Please design the floor of a benchtop mass spectrometer's cabinet. It ties the front and rear walls together and stands on four rubber feet.

Measure from the cabinet's centre: x forward, y right as seen from the front, z up from the floor's underside.

- Walls: inner faces at x = 300 and x = -297.5, each with 4.1 mm holes at y = -125, 0 and 125, z = 13.
- The rear wall's side flanges stand 317 mm apart.
- A hose grommet's flange, 55 mm across, lies inside the rear wall at y = 60, z = 40.
- Feet: M5 screws from below at x = ±265, y = ±130.
- 24 V supply: M4 threads at x = -145 and 5, y = -100 and -50.
- Fuse block: M4 threads at x = -256 and -220, y = 18.
- M4 protective earth terminal at x = -255, y = -20.

The instrument may weigh 50 kg. Dry laboratory air, 15 to 35 °C. 500 a year.

The floor takes the instrument's weight from the two walls to the feet: 50 × 9.81 / 4 = 123 N per foot. Six wall holes share the load, 82 N each, which presses on the sheet with 82 / (4.1 × 1.5) = 13 MPa.

I use 1.5 mm galvanised steel, laser-cut and bent up on four sides. Left unpainted, its zinc carries the earth from the stud to the walls. The 22 mm flanges stiffen the floor and give the wall rivets a face. At 13 mm up, a rivet is clear of the bend and has 9 mm to the edge. The flanges stop short of the corners, so no two bends meet.

The pan is 304 mm wide, 6.5 mm clear of the rear wall's flanges on each side. A 58 mm arc cut from the rear flange clears the grommet by 1.5 mm and leaves 11 mm of flange under it.

The foot holes are 6.4 mm, for pressed-in nuts, because 1.5 mm of steel holds less than two turns of an M5 thread.

CAD program (CadQuery, mm):

```python
"""Base. Its origin is the middle of the pan's underside, 1.25 mm in front of the cabinet's centre.

Heights of the product count from the bench, FOOT_H below the underside.
"""

import cadquery as cq

AXIS_Y, AXIS_Z = 60, 303  # the ion axis

DEPTH = 600
SKIN = 1
SHEET = 1.5
FRONT_IN = DEPTH / 2
REAR_IN = SKIN + SHEET - DEPTH / 2
FOOT_H = 15
PAN_W = 304
BASE = ((FRONT_IN + REAR_IN) / 2, 0, FOOT_H)
FEET = [(x, y) for x in (-265, 265) for y in (-130, 130)]
PAN_RIVETS = [(y, FOOT_H + 13) for y in (-125, 0, 125)]
HOSE_GATE = (AXIS_Y, AXIS_Z - 143 - 105)  # turbo outlet, less the drop of the backing run
SUPPLY = (-70, -75)
SUPPLY_SCREWS = [(SUPPLY[0] + x, SUPPLY[1] + y) for x in (-75, 75) for y in (-25, 25)]
FUSE_BLOCK = (-238, 18)
FUSE_SCREWS = [(FUSE_BLOCK[0] + x, FUSE_BLOCK[1]) for x in (-18, 18)]
EARTH_STUD = (-255, -20)
HOSE_GROMMET = (48, 42, 55, 2.2)


def channel(w, length, high, t):
    """A sheet channel along y on z = 0, with its flanges at +x and -x."""
    inside = (
        cq.Workplane("XY", origin=(0, 0, t))
        .box(w - 2 * t, length, high - t, centered=(True, True, False))
        .edges("|Y").edges("<Z").fillet(t)
    )
    return (
        cq.Workplane("XY")
        .box(w, length, high, centered=(True, True, False))
        .edges("|Y").edges("<Z").fillet(2 * t)
        .cut(inside)
    )


def tray(w, h, t, high):
    """A sheet pan on z = 0, with four flanges and open corners."""
    ends = channel(w, h - 6 * t, high, t)
    sides = channel(h, w - 6 * t, high, t).rotate((0, 0, 0), (0, 0, 1), 90)
    return ends.union(sides)


def floor_holes(spots, d):
    """Cutters for holes in the floor of the pan, at spots of the product."""
    return cq.Workplane("XY", origin=(-BASE[0], 0, 0)).pushPoints(spots).circle(d / 2).extrude(SHEET)


# Walls are drilled along x, at (y, z) of the product
walls = cq.Workplane("YZ", origin=(0, 0, -FOOT_H))
rivet_holes = walls.pushPoints(PAN_RIVETS).circle(4.1 / 2).extrude(DEPTH / 2, both=True)
hose_hole = walls.pushPoints([HOSE_GATE]).circle((HOSE_GROMMET[2] + 3) / 2).extrude(-DEPTH / 2)

result = (
    tray(FRONT_IN - REAR_IN, PAN_W, SHEET, 22)
    .cut(rivet_holes)
    .cut(floor_holes(FEET, 6.4))
    .cut(hose_hole)
    .cut(floor_holes(SUPPLY_SCREWS + FUSE_SCREWS, 4.5))
    .cut(floor_holes([EARTH_STUD], 4))
)
```
